This cover closes the upper front of a drive with up to 707 V inside. Fans draw cooling air in through it. It must be earthed, need a tool to open, and keep out a 12 mm finger.

x counts from the case's middle, z from its lower edge, depth from the cover seats.
- The box behind is 461 wide and ends at z 618. Rivet heads stand on its sides from depth 29.8.
- M4 nuts: x -221.5 at z 508 and 610; x 221.5 at z 249 and 610; x -31.5 at z 266 and 474.
- The control unit fills x -232 to -45, z 239 to 470, and stays in place.
- A lower cover ends at z 237.7. The seats are interrupted from z 234 to 242, and a lead crosses the seam at depth 8.2.
- To be cooled: boards at x -10 to 190, z 250 to 472; a contactor and a resistor at z 520 to 580.

Cabinet air reaches 50 °C and pumps shake it at 10 to 55 Hz. 2,000 a year.

A live interior, earthing and 2,000 a year point to folded steel sheet. It is 1.2 mm DC01, powder-coated, with the screw seats left bare for earthing.

Air enters through 366 slots, 25 × 3 mm, far too narrow for a finger. Together they open 366 × 73 = 26,700 mm². A band of 126 lies before the contactor and resistor and above them, and two fields of 120 before the boards. So many equal slots suit a turret punch with a cluster tool.

Lips 12 mm deep at the top and sides pass over the box with 0.8 mm to spare and end well before the rivet heads. Along the seam, a 6 mm lip stiffens the long edge and passes through the break in the seats. It ends at depth 4.8, 3.4 mm from the lead. A 9 mm lip would reach depth 7.8 and leave only 0.4 mm. That is too close: the lead belongs to the DC link, at up to 707 V, and the pumps' shaking can chafe it through on the lip's edge. A loose lead could still swing against the shorter lip, so the wiring's designer is asked to tie it where it crosses the seam, at depth 8.2 or deeper. The lower cover folds in just below the seam with a lip of 9 mm, which passes the lead at 0.4 mm; its designer is asked to shorten that lip to 6 mm too.

The lower left corner is cut away, 4 mm beside the control unit and 6 mm above it. The six holes are 5.5 mm for M4, to absorb errors of several bends.

The part in build123d (millimetres):

```python
"""Upper cover, drawn lying on its back: X is the brief's x, Y its z, and Z runs forward from the cover seats, so depth is -Z."""

from build123d import *

def grid(xs, ys):
    return [(x, y) for y in ys for x in xs]


def pair(half):
    return (-half, half)


def row(count, pitch, middle=0):
    return [middle + (k - (count - 1) / 2) * pitch for k in range(count)]


OVERSIZE = {4: 5.5, 6: 7.5}  # holes that take up the errors of several bends and joints
WIDTH = 465
HEIGHT = 620
COVER_T = 1.2
SEAM_Z, SEAM_GAP, COVER_LIP = 238, 0.6, 12
RETURN_LIP = 6  # ends 3.4 from a lead of the DC link
RELIEF = 1.5  # where two folds meet at the seam
NOTCH_X, NOTCH_Z = -41, 476
SEAT_X, POST_X = 221.5, -31.5
LEFT_SCREW_Z = (508, 610)
RIGHT_SCREW_Z = (249, 610)
POST_SCREW_Z = (266, 474)
UPPER_SCREWS = grid([-SEAT_X], LEFT_SCREW_Z) + grid([SEAT_X], RIGHT_SCREW_Z) + grid([POST_X], POST_SCREW_Z)
VENT, VENT_PITCH, VENT_TOP = (25, 3), 5.7, 593.5
VENT_X, VENT_Z = row(14, 30), [VENT_TOP - k * VENT_PITCH for k in range(53)]
VENT_FIELDS = [(VENT_X, VENT_Z[:9]), (VENT_X[7:10], VENT_Z[13:]), (VENT_X[11:], VENT_Z[13:])]
VENTS = [at for field in VENT_FIELDS for at in grid(*field)]


def panel(x0, x1, y0, y1, r=0, mode=Mode.ADD):
    """In a sketch: a rectangle between limits."""
    patches([((x0 + x1) / 2, (y0 + y1) / 2)], (abs(x1 - x0), abs(y1 - y0)), r, mode)


def patches(points, size, r=0, mode=Mode.SUBTRACT):
    """In a sketch: like rectangles, as a rule windows."""
    with Locations(*points):
        if r:
            RectangleRounded(*size, r, mode=mode)
        else:
            Rectangle(*size, mode=mode)


def holes(points, d):
    """In a sketch: like holes."""
    with Locations(*points):
        Circle(d / 2, mode=Mode.SUBTRACT)


def standing(z0, z1, points):
    return [Location((x, y, z0), (0 if z1 > z0 else 180, 0, 0)) for x, y in points]


def raised(outline, z0, z1, points, draft, mode):
    """In a part: copies of an outline, extruded from z0 and narrowing by the draft toward z1."""
    solid = extrude(outline, amount=abs(z1 - z0), taper=draft, mode=Mode.PRIVATE)
    with Locations(*standing(z0, z1, points)):
        add(solid, mode=mode)


def pad(size, z0, z1, points=((0, 0),), r=0, draft=0, mode=Mode.ADD):
    with BuildSketch() as outline:
        patches([(0, 0)], size[:2], r, Mode.ADD)
    raised(outline.sketch, z0, z1, points, draft, mode)


def pocket(size, z0, z1, points=((0, 0),), r=0, draft=0):
    pad(size, z0, z1, points, r, draft, Mode.SUBTRACT)


def across(along, start, end):
    """The plane of a section drawn along X or Y, from which it is extruded over start to end."""
    return Plane.XZ.offset(-end) if along == "X" else Plane.YZ.offset(start)


def borders(line, width):
    """The right and left edges of a band along a line of points."""
    points = [Vector(*p) for p in line]
    normals = [Vector(a.Y - b.Y, b.X - a.X).normalized() for a, b in zip(points, points[1:])]
    mitres = [normals[0], *((m + n) / (1 + m.dot(n)) for m, n in zip(normals, normals[1:])), normals[-1]]
    return [[p + m * half for p, m in zip(points, mitres)] for half in pair(width / 2)]


def bent(along, line, t, start, end):
    """In a part: sheet t thick along a middle line with square bends of inside radius t."""
    right, left = borders(line, t)
    plane = across(along, start, end)
    with BuildSketch(plane) as section:
        Polygon(*right, *left[::-1], align=None)
        for k in range(1, len(line) - 1):
            turns_left = (left[k] - left[k - 1]).cross(left[k + 1] - left[k]).Z > 0
            for corner, r in zip((left[k], right[k]), (t, 2 * t) if turns_left else (2 * t, t)):
                fillet(section.vertices().sort_by_distance(corner)[0], r)
    extrude(section.sketch, amount=end - start, dir=plane.z_dir)


def flange(side, at, limits, height, t):
    """In a part: a flange on that side of a plate lying on Z = 0, its outside at `at`; a negative height folds it down."""
    out = 1 if side[0] == "+" else -1
    middle = at - out * t / 2
    bent(side[1], [(at - out * 2.5 * t, t / 2), (middle, t / 2), (middle, height if height > 0 else t + height)], t, *limits)


COVER_X = WIDTH / 2 - 2 * COVER_T  # where the side bends begin
RETURN_X = COVER_X - RELIEF

foot, head = SEAM_Z + SEAM_GAP / 2, HEIGHT - 2 * COVER_T
with BuildPart() as cover:
    with BuildSketch():
        panel(-COVER_X, COVER_X, foot + 2 * COVER_T, head)
        panel(-COVER_X, NOTCH_X, foot, NOTCH_Z, mode=Mode.SUBTRACT)
        holes(UPPER_SCREWS, OVERSIZE[4])
    extrude(amount=COVER_T)
    flange("-X", -WIDTH / 2, (NOTCH_Z, head), -COVER_LIP, COVER_T)
    flange("+X", WIDTH / 2, (foot, head), -COVER_LIP, COVER_T)
    flange("+Y", HEIGHT, pair(COVER_X), -COVER_LIP, COVER_T)
    pad((WIDTH, COVER_T), -COVER_T, COVER_T - COVER_LIP, [(0, HEIGHT - COVER_T / 2)])  # the top lip runs on over the corners
    flange("-Y", foot, (NOTCH_X, RETURN_X), -RETURN_LIP, COVER_T)
    pocket((RELIEF, 4 * COVER_T), 0, COVER_T, [(RETURN_X + RELIEF / 2, foot)])
    with BuildSketch():
        with Locations(*VENTS):
            SlotOverall(*VENT)
    extrude(amount=COVER_T, mode=Mode.SUBTRACT)

result = cover.part
```
